Carries the battery and motor drives of a mowing robot, above its deck. 150 a year. Datum: the common front face of two steel cross members; heights are from the ground.

- Lower member: M6 threads at height 162, 120 and 360 mm either side of centre. Upper member: M6 at 405, 80 and 220 either side.
- Third member, 471 mm forward: M6 threads from above, 80 and 220 either side; support surface at height 430.
- Battery: 420 × 200 mm, 23.5 kg, centred 316 mm forward at the level of that surface. Allow 700 N for shocks.
- Five motor drives hang behind the datum face between heights 195 and 375, and must shed their heat.
- Three M20 cable glands at height 355.
- Behind the battery: a controller board under a cover, a navigation unit, a receiver and a cable clip. Ahead of it: a fuse. Straps and end stops hold the battery.
- Frame sides: 402 mm from centre. A bracket stands on the third member, 277 mm right of centre, above height 400.

The battery needs a shelf and the drives need an upright face that sheds heat. One 3 mm aluminium sheet with a single bend across does both, and heat spreads from the drives into the shelf. It stays bare, so that no paint lies under the drives.

The shelf spans 471 mm. Flat, it would sag about 14 mm under 700 N. Lips turned up along both sides, 28 mm high overall, cut that to about 0.5 mm and the stress to about 50 MPa.

Over the lips the shelf is 532 mm wide, which clears the bracket by 11 mm. The upright widens to 802 mm below height 415, to carry the outer drives and reach the outer threads.

Everything is cut flat by laser: clearance holes for the frame and the units, and holes for press-in nuts, so the straps and covers above can be undone without reaching underneath.

CAD program (CadQuery, mm):

```python
"""Equipment tray. x to the right from the centre, y forward, z up. The datum face is at y = 339; z = 0 is the shelf's underside, at height 430."""

import cadquery as cq

SIDES = (-1, 1)  # left, right
CLEAR = {3: 3.2, 4: 4.5, 5: 5.5, 6: 6.6, 8: 9, 10: 11, 16: 17}  # clearance holes
CLINCH = {4: (5.4, 7.9, 2), 5: (6.4, 8.7, 2), 6: (8.7, 11, 4)}  # self-clinching nuts: hole, body, height
CARCASS = 19
LUG_H = 15
WHEEL_R = 128
AXLE_Z = WHEEL_R + CARCASS + LUG_H
TUBE = (40, 3, 5)
TIE = (30, 3, 5)
FRAME_X = 442  # outer faces
INSIDE_X = FRAME_X - TUBE[0]
CROSS_Y = (319, 1006)
POSTS_Y = (85, CROSS_Y[0], 810)
BULKHEAD_Y = CROSS_Y[0] + TUBE[0] / 2
TRAY_Z, MID_TIE_Z = 430, 405
TIE_HOLES = (-220, -80, 80, 220)
CROSS_HOLES = (-360, -120, 120, 360)
TRAY_T, TRAY_X, TRAY_LIP = 3, 260, 22
BATTERY = (420, 200, 190)
BATTERY_Y = 655
STRAP_X = 120
STRAP_T = 3
STRAP_FOOT = 32
STRAP_PLAY = 1
STRAP_TOP = BATTERY[1] + 2 * (STRAP_PLAY - STRAP_T)
STRAP_SCREW = STRAP_TOP / 2 + 3 * STRAP_T + STRAP_FOOT / 2
CHOCK_SCREWS = [(20, -25), (20, 25)]
CUTTER_DRIVES_X, CUTTER_PORT_Z = (-130, 0, 130), 355
GLAND_HOLE = 20.2
CABLE_D = 6
TRAY_CLIP = (200, 360)
BOARD_HOLES = (150, 80)
BOARD_AT = (-110, 440)
BOX_EAR = 104
UNITS = {
    "Servo drive": (120, 180, 55, [(x, y) for x in (-45, 45) for y in (-75, 75)]),
    "Cutter drive": (100, 120, 45, [(0, -45), (0, 45)]),
    "Converter": (160, 76, 36, [(-60, 0), (60, 0)]),
    "Contactor": (76, 50, 44, [(-28, 0), (28, 0)]),
    "Distribution block": (100, 86, 42, [(-35, 0), (35, 0)]),
    "Brake chopper": (160, 60, 30, [(-65, 0), (65, 0)]),
    "Converter fuse": (50, 24, 40, [(-15, 0), (15, 0)]),
    "Charge fuse": (50, 24, 40, [(-15, 0), (15, 0)]),
    "Navigation unit": (130, 90, 40, [(-50, 0), (50, 0)]),
    "Receiver": (56, 34, 20, [(-18, 0), (18, 0)]),
    "Isolator": (70, 70, 45, [(-27, 0), (27, 0)]),
    "Charge socket": (64, 44, 35, [(-25, 0), (25, 0)]),
}
ON_BULKHEAD = {"Servo drive": [(-300, 285), (300, 285)], "Cutter drive": [(x, 255) for x in CUTTER_DRIVES_X]}
ON_TRAY = {"Navigation unit": [(150, 440)], "Receiver": [(40, 520)], "Charge fuse": [(0, 776)]}


def grid(across, along):
    return [(s * across / 2, k * along / 2) for s in SIDES for k in SIDES]


def unit_holes(group):
    return [(x + u, y + v) for name, spots in group.items() for x, y in spots for u, v in UNITS[name][3]]


def clip_reach(d):
    """From a P-clip's cable to its screw."""
    return d / 2 + 7.5


def sheet_holes(plane, thickness, d, spots):
    return cq.Workplane(plane).pushPoints(spots).circle(d / 2).extrude(thickness)


BULKHEAD_SCREWS, FLOOR_SCREWS = [(x, AXLE_Z) for x in CROSS_HOLES], [(x, MID_TIE_Z) for x in TIE_HOLES]
STRAP_SCREWS = [(s * STRAP_X, BATTERY_Y + k * STRAP_SCREW) for s in SIDES for k in SIDES] + [(s * (BATTERY[0] / 2 + x), BATTERY_Y + y) for s in SIDES for x, y in CHOCK_SCREWS]
TRAY_CLIP_SCREW = (TRAY_CLIP[0], TRAY_CLIP[1] + clip_reach(CABLE_D))
STANDOFFS = [(BOARD_AT[0] + x, BOARD_AT[1] + y) for x, y in grid(*BOARD_HOLES)]
BOX_SCREWS = [(BOARD_AT[0] + s * BOX_EAR, BOARD_AT[1]) for s in SIDES]

rear, front, half = BULKHEAD_Y + 2 * TRAY_T, POSTS_Y[2] + TIE[0] / 2, INSIDE_X - 1
upright = cq.Plane(origin=(0, BULKHEAD_Y + TRAY_T, -TRAY_Z), xDir=(1, 0, 0), normal=(0, -1, 0))
shoulder, foot = MID_TIE_Z + TIE[0] / 3, AXLE_Z - TIE[0] / 2

# shelf, rear bend and the middle of the bulkhead
tray = (
    cq.Workplane("YZ")
    .moveTo(front, TRAY_T)
    .lineTo(rear, TRAY_T)
    .tangentArcPoint((BULKHEAD_Y, -TRAY_T), relative=False)
    .lineTo(BULKHEAD_Y, foot - TRAY_Z)
    .lineTo(BULKHEAD_Y + TRAY_T, foot - TRAY_Z)
    .lineTo(BULKHEAD_Y + TRAY_T, -TRAY_T)
    .tangentArcPoint((rear, 0), relative=False)
    .lineTo(front, 0)
    .close()
    .extrude(TRAY_X, both=True)
)

# full width of the bulkhead, below the shoulders
bulkhead = cq.Workplane(upright).center(0, (foot + shoulder) / 2).rect(2 * half, shoulder - foot).extrude(TRAY_T)

# side lips, bent up
lips = (
    cq.Workplane("XZ", origin=(0, front, 0))
    .moveTo(0, 0)
    .lineTo(TRAY_X, 0)
    .tangentArcPoint((TRAY_X + 2 * TRAY_T, 2 * TRAY_T), relative=False)
    .lineTo(TRAY_X + 2 * TRAY_T, 2 * TRAY_T + TRAY_LIP)
    .lineTo(TRAY_X + TRAY_T, 2 * TRAY_T + TRAY_LIP)
    .lineTo(TRAY_X + TRAY_T, 2 * TRAY_T)
    .tangentArcPoint((TRAY_X, TRAY_T), relative=False)
    .lineTo(0, TRAY_T)
    .close()
    .extrude(front - rear - 40)
    .mirror("YZ", union=True)
)
tray = tray.union(bulkhead).union(lips)

for d, spots in ((CLEAR[6], BULKHEAD_SCREWS + FLOOR_SCREWS), (CLEAR[5], unit_holes(ON_BULKHEAD)), (GLAND_HOLE, [(x, CUTTER_PORT_Z) for x in CUTTER_DRIVES_X])):
    tray = tray.cut(sheet_holes(upright, TRAY_T, d, spots))
for d, spots in ((CLEAR[6], [(x, POSTS_Y[2]) for x in TIE_HOLES]), (CLEAR[5], unit_holes(ON_TRAY)), (CLINCH[6][0], STRAP_SCREWS), (4.2, STANDOFFS), (CLINCH[4][0], BOX_SCREWS),
                 (CLINCH[5][0], [TRAY_CLIP_SCREW])):
    tray = tray.cut(sheet_holes("XY", TRAY_T, d, spots))

result = tray
```
